Please design the mount for the motor that turns the mast's lead screw. It hangs under the torso's deck. Take the deck's underside, on the screw's axis, as datum.

The motor stands upright with its face 53 below the deck and its shaft up. It is 42 across and weighs 0.63 kg, with a pilot of 25 × 2.5 and four M4 threads, 8 deep, on a 35 circle at 45°. A coupling of 20 across fills the space from 14 to 42 below the deck. Its two set screws are tightened from the rear with a hexagon key once the motor is in place. The deck has M5 threads 41 to the left and right of the axis.

The screw's thrust goes into its own bearings, so the mount sees the motor's weight and a torque of 1 N m at most. Dry, indoors, 300 a year.

The load is small: 1 N m over feet 82 apart is 12 N a screw. Position and access decide the shape, and a bent strip gives both.

It is a hat of 3 mm 5052-H32, an alloy that takes the four bends, laser cut with all its holes. The inside is 50 high, so with the 3 mm web the motor's face comes 53 below the deck. The motor bolts against the web from below, with its screws put in from inside the hat.

The hat is 52 wide inside and 44 deep, and open at front and back. That leaves 16 mm on each side of the coupling, and a key reaches the set screws straight from the rear.

The pilot hole is 25.2, so the pilot centres the motor and the 4.5 screw holes do not have to. The feet have 5.5 holes for the deck's M5 threads and end 8 mm beyond them.

CAD program (CadQuery, mm):

```python
"""Lift motor bracket, drawn upside down. Its feet are at z = 0, the deck's underside, and z points down to the motor."""

import math
import cadquery as cq

CLEAR = {2.2: 2.6, 3: 3.4, 4: 4.5, 5: 5.5, 6: 6.6, 8: 9}  # clearance holes by thread


def sin(a): return math.sin(math.radians(a))


def cos(a): return math.cos(math.radians(a))


def polar(r, bearing): return (r * sin(bearing), -r * cos(bearing))


def pair(x, y=0): return [(-x, y), (x, y)]


PLATE_T = 6
DECK_TOP = 350
DECK_Z = DECK_TOP - PLATE_T
SCREW_Y = -118
LIFT_MOTOR_Z, LIFT_MOTOR_PCD, BRACKET_T = 291, 35, 3
LIFT_BRACKET_SCREWS = pair(41, SCREW_Y)


def on_circle(pcd): return [polar(pcd / 2, b) for b in (45, 135, 225, 315)]


def hat(half_in, height, toe, thickness, half_width):
    """A strap over something 2 x half_in wide and height high, with its feet on z = 0."""
    half_out, top = half_in + thickness, height + thickness

    def bends(*levels):
        return lambda e: abs(e.Center().x) < half_out + 0.1 and any(abs(e.Center().z - z) < 0.1 for z in levels)

    return (
        cq.Workplane("XZ")
        .polyline([
            (-toe, 0), (-half_in, 0), (-half_in, height), (half_in, height), (half_in, 0), (toe, 0),
            (toe, thickness), (half_out, thickness), (half_out, top),
            (-half_out, top), (-half_out, thickness), (-toe, thickness),
        ])
        .close()
        .extrude(half_width, both=True)
        .edges("|Y").filter(bends(thickness, height)).fillet(thickness)  # inside of the bends
        .edges("|Y").filter(bends(0, top)).fillet(2 * thickness)  # outside of the bends
    )


drop = DECK_Z - LIFT_MOTOR_Z - BRACKET_T
bracket = (
    hat(26, drop, LIFT_BRACKET_SCREWS[1][0] + 8, BRACKET_T, 22)
    .faces(">Z").workplane(origin=(0, 0, 0))
    .pushPoints([(0, 0)]).hole(25.2)
    .pushPoints(on_circle(LIFT_MOTOR_PCD)).hole(CLEAR[4])
    .pushPoints(pair(LIFT_BRACKET_SCREWS[1][0])).hole(CLEAR[5])
)

result = bracket
```
